Exhaust from a bench vacuum pump, 20 L/min of air with water and ethanol vapour, leaves the head through this tail pipe and goes on into a hose of 8 mm bore and 11 mm outside. Measured from the edge of the valve plate, the port is an 11 mm bore 3.7 mm deep, its step coned by a 118° drill point, followed by 5.1 mm of G1/8 thread; outward, a duct at least 11.9 mm wide, and about 12.3 mm or more over its last 15 mm, ends at 42.2 mm. The pipe has to come out through the duct's mouth with an ordinary tool before the plate can be lifted, and 10,000 are needed a year.

The port lies 42 mm inside a narrow duct, out of reach of fingers or a spanner. So the pipe is 51 mm long, ends level with the duct's mouth and has a hexagon socket for a 4 mm key in its tail. The gas flows out through the same socket. At its narrowest it has 14 mm², so 20 L/min passes at 333,000/14.3 = 23 m/s.

Polypropylene stands water and ethanol. I mould the pipe in a two-part mould round two cores, one for the round bore from the nose and one for the hexagon.

The G1/8 thread is parallel and doesn't seal by itself. A collar stops on the port's step, and an O-ring of 1.5 mm cord sits in a 1.2 mm gap, squeezed by 20%.

The barb's crests are 9.2 mm, which stretch the hose 1.15 times. The hose then swells to about √(9.2² + 11² − 8²) = 11.9 mm, so a 9.8 mm barb would jam it in the 12.3 mm duct.

The part in CadQuery (millimetres):

```python
"""Silencer. The tail pipe of the muffled exhaust room: it screws home on its collar, and its barb lies within the duct.
z runs outward from the nose, which lies 8.8 mm inside the valve plate's edge."""

import math

import cadquery as cq

DRAFT = 0.6
DUCT_END_X = 148
HEAD_X = 58
WELL_R = 48
G18 = 9.728
PLATE_R = WELL_R - 0.2
PORT_BOSS_R = 39
OUTLET_BORE = 11
OUTLET_BORE_L = 3.7
GLAND_H = 1.2
GLAND_L = 2
SILENCER_X, TAIL_BARB_D, TAIL_SOCKET_L = HEAD_X + PORT_BOSS_R, 9.2, 23  # barb for an exhaust hose 8 x 11


def turned(*points):
    """A body of revolution about z through (r, z) points."""
    return cq.Workplane("XZ").polyline(points).close().revolve(360, (0, 0), (0, 1))


SILENCER_L, SILENCER_SEAT = DUCT_END_X - SILENCER_X, PLATE_R - PORT_BOSS_R - OUTLET_BORE_L


def silencer_cores():
    """A round bore from the nose, and from the tail a socket for a 4 mm key."""
    bore = cq.Workplane("XY").circle(5.6 / 2).extrude(SILENCER_L - TAIL_SOCKET_L, taper=DRAFT)
    socket = (
        cq.Workplane("XY", origin=(0, 0, SILENCER_L))
        .polygon(6, 2 * 2.27 / math.cos(math.pi / 6))
        .extrude(-TAIL_SOCKET_L, taper=DRAFT)
    )
    return bore, socket


seat, land, root, gland, r, end = SILENCER_SEAT, OUTLET_BORE / 2 - 0.12, OUTLET_BORE / 2 - GLAND_H, SILENCER_SEAT + 0.8, TAIL_BARB_D / 2, SILENCER_L
silencer = turned((0, 0), (G18 / 2, 0), (G18 / 2, seat - 0.35), (land, seat - 0.04), (land, gland), (root, gland), (root, gland + GLAND_L), (land, gland + GLAND_L), (land, gland + 4),
                  (r, gland + 5.5), (r, end - 15), (r - 0.5, end - 15), (r - 0.5, end - 10), (r, end - 10), (r - 0.5, end - 5), (r, end - 5), (r, end - 4), (r - 0.9, end), (0, end))
for core in silencer_cores():
    silencer = silencer.cut(core)

result = silencer
```
